When a glass door is latched, its knob's tongue swings down from above and must be caught and held against the cabinet. The catch stands on the flat front frame, centred 40 mm outside the knob's axis. At rest the tongue is level with that axis, 16 mm wide, and its front face lies 17.5 mm in front of the frame. It pushes forwards with up to 20 N. Pilot holes for two 4.2 mm tapping screws lie 26 and 46 mm below the axis. The pane's edge passes 10 mm inward of the catch's centre line, and the outer door leaves 35 mm in front of the frame and about 10.4 mm outward of that line. The place is damp and wiped with ethanol; 3,000 a year.

A strip of 3 mm stainless steel 304, 16 mm wide, is folded into a step. Its width leaves 2 mm to the pane's edge and about 2.4 mm to the outer door's side wall.

The foot lies on the frame with two 4.5 mm holes. The step comes forward below the tongue and clears its lower edge by 3.5 mm. The lip then rises with its back face 17.5 mm off the frame, where the tongue bears.

The top of the lip leans forward by 5 mm over 12 mm, so a tongue that comes down a little too far out is led in behind it. Even there the keeper stays about 9.5 mm short of the outer door.

The foot bends most at its upper screw: 20 N × 26 mm = 520 N mm over a net section of 17 mm³ gives 30 N/mm². The latch face hardly moves.

The lip stands about 25 mm out from the frame, and hands wipe over it. A plain cut strip would meet them with two sharp corners and sharp edges. So the lip's top corners are rounded by 3 mm in the blank, which is then tumbled until all its cut edges are round to about 0.3 mm. The rounded corners end more than 8 mm above the resting tongue, so the latch face keeps its full width.

The model, in FreeCAD:

```python
"""Keeper."""

import FreeCAD as App
import Part
from FreeCAD import Vector

CLEAR = 4.5
GLASS_Y = -12
TONGUE_H = 5.5
KEEPER_T = 3
KEEPER_SCREWS = (-26, -46)


def holes(d, at, reach=4):
    return [Part.makeCylinder(d / 2, 2 * reach, Vector(x, -reach, z), Vector(0, 1, 0)) for x, z in at]


def bent(x, line, width, t):
    """Sheet folded along its middle line, with an inside radius of one thickness."""
    line = [Vector(x, y, z) for y, z in line]
    normals = [Vector(1, 0, 0).cross(b - a).normalize() for a, b in zip(line, line[1:])]
    corners = list(zip(line, normals[:1] + normals, normals + normals[-1:]))
    left, right = [[p + (a + b) * (way * t / 2 / (1 + a.dot(b))) for p, a, b in corners] for way in (1, -1)]
    section = Part.Face(Part.makePolygon(left + right[::-1] + left[:1]))
    sheet = section.extrude(Vector(width, 0, 0))
    for (_, a, b), *pair in list(zip(corners, left, right))[1:-1]:
        for corner, radius in zip(pair if a.cross(b).x > 0 else pair[::-1], (t, 2 * t)):
            middle = corner + Vector(width / 2, 0, 0)
            edges = [e for e in sheet.Edges if e.CenterOfMass.distanceToPoint(middle) < 1e-4]
            sheet = sheet.makeFillet(radius, edges)
    return sheet


foot, lip = -KEEPER_T / 2, GLASS_Y - TONGUE_H - KEEPER_T / 2
# The blank's cut edges are tumbled to 0.3 before folding, and drawn square
keeper = bent(-8, [(foot, -55), (foot, -13), (lip, -13), (lip, 8), (lip - 5, 20)], 16, KEEPER_T)
keeper = keeper.makeFillet(3, [e for e in keeper.Edges if abs(e.CenterOfMass.z - 20) < 1e-4])   # the lip's top corners
keeper = keeper.cut(holes(CLEAR, [(0, z) for z in KEEPER_SCREWS]))

result = keeper
Part.show(result)
```
